Parts slide out of a robot's enclosure through an open steel channel, and a hand could reach in the same way. Close the top of the channel so that it cannot.

The channel is 500 mm long, 56 mm wide and 32 mm deep inside, with 2 mm walls, and is painted after assembly. Measured from its upper end, the first 90 mm must stay open, since the robot lets go of the parts there. Parts are 24 mm high. ISO 13857 accepts a slot up to 30 mm high and 65 mm wide if the danger is at least 200 mm behind it. Nothing may stand above the channel's walls. One per machine, 40 machines a year.

The rule asks for a tunnel at least 200 mm long and no more than 30 mm high. I make the roof 220 mm long, from 100 to 320 mm along the channel. That leaves the robot its opening and 20 mm in hand on the distance.

It lies between the walls, 1 mm below their top. The channel is 32 mm deep, so a 2 mm sheet level with the top would bring the passage to exactly 30 mm. Nothing would be left for tolerance: a channel folded 0.3 mm too deep, which is common, would give 30.3 mm and fail, with the roof already welded in. Set 1 mm lower, the roof brings the passage to 29 mm, and to 29.3 mm in such a channel. The passage is still checked with a gauge after welding. The parts then have 5 mm above them.

The width is the full 56 mm, so both long edges meet the walls and are welded there. Screws could be undone, and a guard like this should not come off. It is DC01 like any plain painted sheet, cut by laser with 1 mm corners, and needs no folding.

The model, in FreeCAD:

```python
"""Chute roof. Welded between the chute's walls: the tunnel lets a part out, and no hand in."""

import FreeCAD as App
import Part
from FreeCAD import Vector

CHUTE_W = 60
CHUTE_T = 2
TUNNEL = (100, 320)  # roofed along the slope: ISO 13857 asks for 200 behind a slot of 30 x 65
ROOF_DOWN = 1  # below the walls' top, so that a chute folded too deep still keeps the slot under 30


def slab(size, radius, z0, z1, at=(0, 0)):
    """A rectangle with round corners, from z0 to z1."""
    corner = Vector(at[0] - size[0] / 2, at[1] - size[1] / 2, z0)
    box = Part.makeBox(size[0], size[1], z1 - z0, corner)
    if not radius:
        return box
    upright = [e for e in box.Edges if e.BoundBox.XLength < 0.001 and e.BoundBox.YLength < 0.001]
    return box.makeFillet(radius, upright)


roof = slab((TUNNEL[1] - TUNNEL[0], CHUTE_W - 2 * CHUTE_T), 1, -ROOF_DOWN - CHUTE_T, -ROOF_DOWN, (sum(TUNNEL) / 2, 0))

result = roof
Part.show(result)
```
